- Joins a small walking robot's gearbox to its body and carries the battery holder in front.
- Datum: crankshaft axis and middle plane; x across, y aft, z up.
- Gearbox: 12 mm wide, square edges, top at z 13.5. Its front slopes from y −6 at the top to −7.7 at z 3. A 2.2 mm cross hole lies at y −2.5, z 10.5.
- A 2 mm shaft turns at y 0, z 0 and sticks out on both sides. The piece goes on from above.
- A body bracket, also of PVC, is glued on top at z 15.5, from y −1 to 6.
- Holder back: flat, 21 mm wide, from z 6 down to −13; it passes y −9 at z 6, its foot 6° further forward.
- Nuts at y 2.5, z 4.5 reach in to x ±7.4, the ends of their screws to ±7.3.
- Load: 0.6 N when the robot is lifted by its head.
- 300 a year.

One T-shaped blank does all three jobs. It is die cut from 1 mm PVC; two walls and a front tab are bent down hot, and the walls are drilled afterwards, so that their holes line up across the gearbox.

The top's underside lies at z 14.5, 1 mm above the gearbox. The inside bend radius is 1 mm, and lower down it would ride on the square edges. Outside, the walls measure 14 mm, which leaves 0.4 mm to each nut and 0.3 mm to the end of its screw.

The shaft passes through a notch that is open at the bottom and the rear. It clears the shaft by 1 mm above and 0.5 mm in front, and lets the piece come on from above.

The tab is 9 mm wide and follows the holder's 6° slope down to z −6. That gives about 12 mm of height to glue the holder on. The body bracket is glued on the rear 4 mm of the top, and one M2 screw through walls and gearbox holds the gearbox. Each wall also has a spare 2.2 mm hole lower down. It takes no second screw: the gearbox has no hole there, and drilling one would break into its gears.

The model, in build123d:

```python
"""Drive shell."""

from math import cos, radians, tan
from build123d import *

T = 1  # rigid PVC
BEND = 1  # inside radius of a hot bend
M2_HOLE = 2.2
SHELL_TOP, SHELL_FRONT, SHELL_REAR = 15.5, -5.5, 3
SHELL_BOTTOM, SHELL_NOTCH = -3, (-1.5, 2)  # the notch passes over the crankshaft
SHELL_BOLT, SHELL_SPARE_HOLE = (-2.5, 10.5), (-3, 6)
SHELL_TAB_W, SHELL_TAB_END = 9, -6  # carries the cell holder
BELLY_AT, BELLY_TILT = (-9, 6), 6  # top of the holder's back, and the angle that sets its foot forward
CASE_X = 6


def both_halves(half):
    return half + [(-x, z) for x, z in reversed(half)]


MID = T / 2
SHELL_LINE = both_halves([(-CASE_X - MID, SHELL_BOTTOM), (-CASE_X - MID, SHELL_TOP - MID)])
SHELL_TAB_LINE = [(SHELL_FRONT, SHELL_TOP - MID),
                  *[(BELLY_AT[0] + MID / cos(radians(BELLY_TILT)) + (z - BELLY_AT[1]) * tan(radians(BELLY_TILT)), z) for z in (SHELL_TOP - MID, SHELL_TAB_END)]]


def folded(line, radius=BEND):
    """Section of a strip that is bent at each corner of its middle line."""
    points = [Vector(p) for p in line]
    ways = [(b - a).normalized() for a, b in zip(points, points[1:])]
    lefts = [Vector(-way.Y, way.X) for way in ways]
    with BuildSketch(mode=Mode.PRIVATE) as section:
        with BuildLine():
            for off in (MID, -MID):
                here = points[0] + lefts[0] * off
                for corner, a, b, left_a, left_b in zip(points[1:], ways, ways[1:], lefts, lefts[1:]):
                    setback = (radius + MID) * tan(radians(a.get_angle(b)) / 2)
                    start, end = corner - a * setback + left_a * off, corner + b * setback + left_b * off
                    Line(here, start)
                    TangentArc(start, end, tangent=a)
                    here = end
                Line(here, points[-1] + lefts[-1] * off)
            for point, left in ((points[0], lefts[0]), (points[-1], lefts[-1])):
                Line(point + left * MID, point - left * MID)
        make_face()
    return section.sketch


def strip(line, width, radius=BEND):
    """A folded strip with its section in XZ and its width along y."""
    with BuildPart(mode=Mode.PRIVATE) as part:
        extrude(Plane.XZ * folded(line, radius), amount=width / 2, both=True)
    return part.part


with BuildPart() as shell:
    with Locations((0, (SHELL_FRONT + SHELL_REAR) / 2, 0)):
        add(strip(SHELL_LINE, SHELL_REAR - SHELL_FRONT))
    extrude(Plane.YZ * folded(SHELL_TAB_LINE), amount=SHELL_TAB_W / 2, both=True)
    with BuildSketch(Plane.YZ):
        with Locations(SHELL_BOLT, SHELL_SPARE_HOLE):
            Circle(M2_HOLE / 2)
        with Locations(SHELL_NOTCH):
            Rectangle(SHELL_REAR - SHELL_NOTCH[0], SHELL_NOTCH[1] - SHELL_BOTTOM, align=(Align.MIN, Align.MAX))
    extrude(amount=CASE_X + T, both=True, mode=Mode.SUBTRACT)

result = shell.part
```
